- Closes the back of an exhibition robot's column and carries its operating controls. It comes off for service.
- Datum: the middle of its top edge, on the inner face; x toward the robot's left.
- Side plates stand 284 apart. Their rear edges run straight for 245 down, step 30 forward by 285, and run straight again past 560.
- Fixing blocks sit behind the face at x ±130, at 40, 200, 330 and 450 down. They take 2.9 mm tapping screws.
- A steel beam lies 6 in front of the inner face, from 94 to 134 down.
- A steel shelf ends 4 in front of the inner face, from 0 to 2 down.
- Panel fittings: 22 mm stop button (0, 45 down), 22 mm reset (-70, 45), 22 mm isolator (70, 195), 22 mm sonar (0, 195), 16 mm charging socket (-70, 195).
- Cooling air enters between 320 and 450 down, without a fan.
- Hands meet its edges. The maker's deburring machine takes 300 mm at most.
- Two a year, white, indoors.

The side plates already fix the profile, so the cover is one sheet with two bends of 37°. Laser-cut 2 mm aluminium 5052 needs no tooling. The folds lie 200 mm and more below the stop button, too far to stiffen the sheet there. A hand that strikes the button bends the sheet in until it rests on the shelf, after 4 mm, and on the beam, after 6 mm. Over the 260 mm between the screws, a bend of 6 mm makes 6 × 70,000 × 2 × 6 / 260² = 75 MPa. 5052-H32 yields at about 190 MPa, so the sheet springs back.

It is 283.4 mm wide, which leaves 0.3 mm at each side plate. Eight 3.3 mm holes match the blocks.

All five fittings sit on the upper flat, in holes 0.4 mm over their threads. They avoid the band from 94 to 134 mm down, where the beam would meet their bodies.

Seven slots of 150 × 5 mm, 15 mm apart, let in air on the lower flat. Together they open about 5,200 mm².

At 560 mm the sheet is too long for the deburring machine. I draw a 0.3 mm break on the outline and the slots, to be brushed by hand before the powder coat.

The model, in CadQuery:

```python
"""Rear cover. The origin lies 140 mm in front of the brief's datum; y points to the rear and z up."""

import math
import cadquery as cq

BOTH = (-1, 1)
EDGE_BREAK = 0.3  # the cut edges of the large sheets are brushed to this before they are coated
CLEAR = {2: 2.4, 2.2: 2.5, 2.9: 3.3, 3: 3.4, 3.5: 4, 4: 4.5, 4.2: 4.5, 5: 5.5, 6: 6.6, 8: 9}
SHEET = 2
SIDE_X = 142
REAR_PATH = [(141, 0), (141, -245), (111, -285), (111, -560)]  # middle of the rear cover
CORNER_SCREWS = [(s * (SIDE_X - 12), z) for z in (-40, -200, -330, -450) for s in BOTH]
REAR_FITTINGS = {"Stop button": (0, -45, 22), "Reset button": (-70, -45, 22), "Isolator": (70, -195, 22), "Charge socket": (-70, -195, 16)}  # x, z and the thread; each hole is cut 0.4 wider
SONAR, SONAR_AT = 22, (0, -195)  # its thread, and its x and z


def make_rear_cover():
    (y0, top), (_, z1), (y1, z2), (_, bottom) = REAR_PATH
    t = SHEET / 2
    shift = t * math.tan(math.atan2(y0 - y1, z1 - z2) / 2)

    # The section of the bent sheet; the inside radius is one thickness
    outer = [(y0 + t, top), (y0 + t, z1 - shift), (y1 + t, z2 - shift), (y1 + t, bottom)]
    inner = [(y1 - t, bottom), (y1 - t, z2 + shift), (y0 - t, z1 + shift), (y0 - t, top)]
    near = cq.selectors.NearestToPointSelector
    part = (
        cq.Workplane("YZ")
        .polyline(outer + inner)
        .close()
        .extrude(SIDE_X - 0.3, both=True)
        .edges(near((0, *inner[2])) + near((0, *outer[2])))
        .fillet(SHEET)
        .edges(near((0, *outer[1])) + near((0, *inner[1])))
        .fillet(2 * SHEET)
    )

    slots = (
        cq.Workplane("XZ", origin=(0, 120, 0))
        .pushPoints([(0, z) for z in range(-345, -440, -15)])
        .rect(150, 5)
        .extrude(20)
        .edges("|Y")
        .fillet(2)
    )
    part = part.cut(slots)

    # Chamfers both sides of all that is cut so far, but not the bend lines or the corners
    def is_bend_line(edge):
        return edge.Length() > 2 * SIDE_X - 1 and bottom + 1 < edge.Center().z < top - 1

    part = part.edges("not |Y").filter(lambda e: not is_bend_line(e)).chamfer(EDGE_BREAK)

    rear = cq.Workplane("XZ")
    part = part.copyWorkplane(rear).pushPoints(CORNER_SCREWS).hole(CLEAR[2.9])
    for x, z, d in REAR_FITTINGS.values():
        part = part.copyWorkplane(rear).pushPoints([(x, z)]).hole(d + 0.4)
    return part.copyWorkplane(rear).pushPoints([SONAR_AT]).hole(SONAR + 0.4)


result = make_rear_cover()
```
